On a survey boat's foredeck stand a lidar mast and a camera, and customers will grab them. The deck is only 3 mm of formed plastic and needs backing from inside. Origin: mast centre; x forward, y port; mm.

- Mast feet: four M5 at (±25, ±49), fitted and removed from above with nobody reaching inside. No water may enter through them.
- Camera, 0.7 kg, centred at x 101: four M4 from below at ±28, ±28 from its centre. Its 6 mm lead comes down the middle through a 16.5 hole in the deck.
- Flat underside of the deck: x −75 to 160, y ±56; beside the mast, from x −44 to 40, it is flat and free to y ±80.
- Load: 100 N sideways, in any direction, 214 above the deck on the mast.
- Damp inside air.
- 120 a year.

Pushed fore and aft, the mast puts 100 × 0.214 = 21 N m on feet only 50 mm apart. That is about 214 N in each of two screws, and a diagonal push can bring one to about 240 N, too much to leave on small washers under thin plastic.

One 3 mm plate of 5052 backs both mast and camera, so each stiffens the deck for the other. It is 192 mm long and 110 mm wide at the camera, close to the full width of the flat there, and 114 mm wide beside the mast, with 8 mm corners that don't dig into the skin. Laser cutting makes it in one step, and inside the hull it needs no coating.

The four mast holes are 6.4 mm, for blind self-clinching nuts. These stay put when the screws are taken out from above, and their closed ends let no water through the threads. It could still creep from the deck's holes between deck and plate, so the plate is bonded to the deck with elastic adhesive, in an unbroken ring round each hole. The camera's holes are plain 4.5 mm clearance, since its screws come from below. A 20 mm hole passes the lead with room to spare round the deck's own hole.

The mast's nuts set the greater width. At the camera's width they would sit too near the plate's edge: 55 − 49 = 6 mm from centre to edge, where an M5 self-clinching nut needs about 7. Pressed in there, it would bulge the edge and grip less, and a nut that spins can't be held from above. So beside the mast, where the deck is flat further out, the plate widens to y ±57, which gives 57 − 49 = 8 mm.

The part in CadQuery (millimetres):

```python
"""Backing plate. Here x runs forward from the boat's stern, so the mast's centre, the brief's origin, is at x 1012; z runs up from the plate's underside."""

import cadquery as cq

SIDES = (1, -1)  # port, starboard
CLEAR = {3: 3.4, 4: 4.5, 5: 5.5, 6: 6.6}  # clearance holes, ISO 273
MAST_X = 1012
MAST_SCREW_X = 25
MAST_FOOT_Y = 49
CAMERA_X = 1113
CAMERA_SCREWS = [(x, y) for x in (-28, 28) for y in (-28, 28)]
BACKING_X, BACKING_HALF, BACKING_T = (968, 1160), 55, 3
BACKING_WIDE_X, BACKING_WIDE_HALF = (968, 1052), 57  # beside the mast: 8 from its nuts' centres to the edge

CLINCH = {4: (5.4, 7.9), 5: (6.4, 8.7)}  # shank and body of self-clinching nuts


def rounded_plate(x, half):
    return (
        cq.Workplane("XY")
        .box(x[1] - x[0], 2 * half, BACKING_T, centered=(True, True, False))
        .edges("|Z")
        .fillet(8)
        .translate((sum(x) / 2, 0, 0))
    )


plate = rounded_plate(BACKING_X, BACKING_HALF).union(rounded_plate(BACKING_WIDE_X, BACKING_WIDE_HALF))

holes = (
    cq.Workplane("XY")
    .pushPoints([(MAST_X + x * MAST_SCREW_X, y * MAST_FOOT_Y) for x in SIDES for y in SIDES])
    .circle(CLINCH[5][0] / 2)
    .pushPoints([(CAMERA_X + x, y) for x, y in CAMERA_SCREWS])
    .circle(CLEAR[4] / 2)
    .pushPoints([(CAMERA_X, 0)])
    .circle(20 / 2)
    .extrude(BACKING_T)
)

result = plate.cut(holes)
```
